When the front of an ion source is put back after cleaning, pins under its plate must find their holes before the grids reach the body. On the bench the front stands on the same pins. Two of the three also fasten the rear handle; design these.
- Plate: 6 mm thick, with a 3.4 mm hole for each pin.
- Handle leg, on top of the plate: 304L, M3 thread, 7.5 mm deep, with a 1.3 mm vent hole above the thread.
- Body: 6.5 mm holes, 10 mm deep and open below.
- The grid stack hangs 34 mm below the plate. It must not touch the bench or enter the body first.
- A gloved operator lowers the front by eye, perhaps 1 mm off.
- Loads: the handle may be pulled with 125 N, or 62.5 N a leg. The front weighs up to 5 kg and stands on three pins.
- Vacuum, up to about 220 °C.
- The pin must be easy to tighten and undo.
- Yearly quantity: 240.

Guide, foot and handle screw share one axis, so they are one piece turned from 304L bar.

The pin reaches 40 mm below the plate, 6 mm further than the grid stack. It therefore enters its hole first and keeps the stack off the bench. At 6 mm across it has 0.25 mm of play a side. Its lower half tapers to 3.5 mm, so it still enters when (6.5 − 3.5) / 2 = 1.5 mm off centre.

The M3 stud is 11 mm long: 6 mm through the plate and 5 mm, or ten turns, in the handle. It ends 2.5 mm short of the thread's end, so the shoulder pulls up tight against the plate.

Above the shoulder a relief 1.3 mm long and 2.3 mm across ends the thread cleanly. It is the weakest section, and the handle's pull puts 62.5 / 4.15 = 15 MPa on it.

A 2 mm cross hole, 16 mm below the shoulder, takes a bar for tightening.

The stud is silver-plated, 3 to 5 µm thick, so that the pin undoes. Bare 304L galls in the handle's 304L thread, the more so clean and after heat in vacuum, and the bar could then twist the relief off. The thread is cut to 6g before plating: the silver adds at most 4 × 5 = 20 µm to its pitch diameter, and 6g leaves 20 µm for it.

The model, in build123d:

```python
"""Guide pin."""

from build123d import *

UP = (Align.CENTER, Align.CENTER, Align.MIN)
PITCH = {2.5: 0.45, 3: 0.5, 4: 0.7, 5: 0.8, 6: 1}
CORE = {2.5: 2.05, 3: 2.5, 4: 3.3, 5: 4.2, 6: 5}
TOMMY_D = 2
HANDLE_SCREW = 3
PIN_D = 6
PIN_L = 40
PIN_TIP = 3.5
PIN_TAPER = 20
PIN_NECK = 1.3
PIN_TOMMY = 16
GUIDE_STUD = 11  # silver-plated against galling in the handle


def polar(r, angle, z=0):
    return Rot(0, 0, angle) * Pos(r, 0, z)


def radial(r, angle, z):
    """A place whose +z points away from the axis."""
    return polar(r, angle, z) * Rot(0, 90, 0)


def turned(profile):
    with BuildPart() as p:
        with BuildSketch(Plane.XZ):
            Polygon(*profile, align=None)
        revolve(axis=Axis.Z)
    return p.part


def make_tube(outside, bore, length):
    with BuildPart() as p:
        Cylinder(outside / 2, length, align=UP)
        Hole(bore / 2)
    return p.part


PIN_NOSE = [(PIN_TIP / 2 - 0.5, -PIN_L), (PIN_TIP / 2, 0.5 - PIN_L), (PIN_D / 2, PIN_TAPER - PIN_L)]


def pin_stud(size, length):
    return [(size / 2 - PITCH[size], length), (size / 2, length - PITCH[size]), (size / 2, 0), (PIN_D / 2, 0)]


size = HANDLE_SCREW
stud = GUIDE_STUD

with BuildPart() as p:
    add(turned([(0, -PIN_L), *PIN_NOSE, *pin_stud(size, stud)[::-1], (0, stud)]))
    add(make_tube(PIN_D, CORE[size] - 0.2, PIN_NECK), mode=Mode.SUBTRACT)
    with Locations(radial(0, 0, -PIN_TOMMY)):
        Hole(TOMMY_D / 2, PIN_D)

result = p.part
```
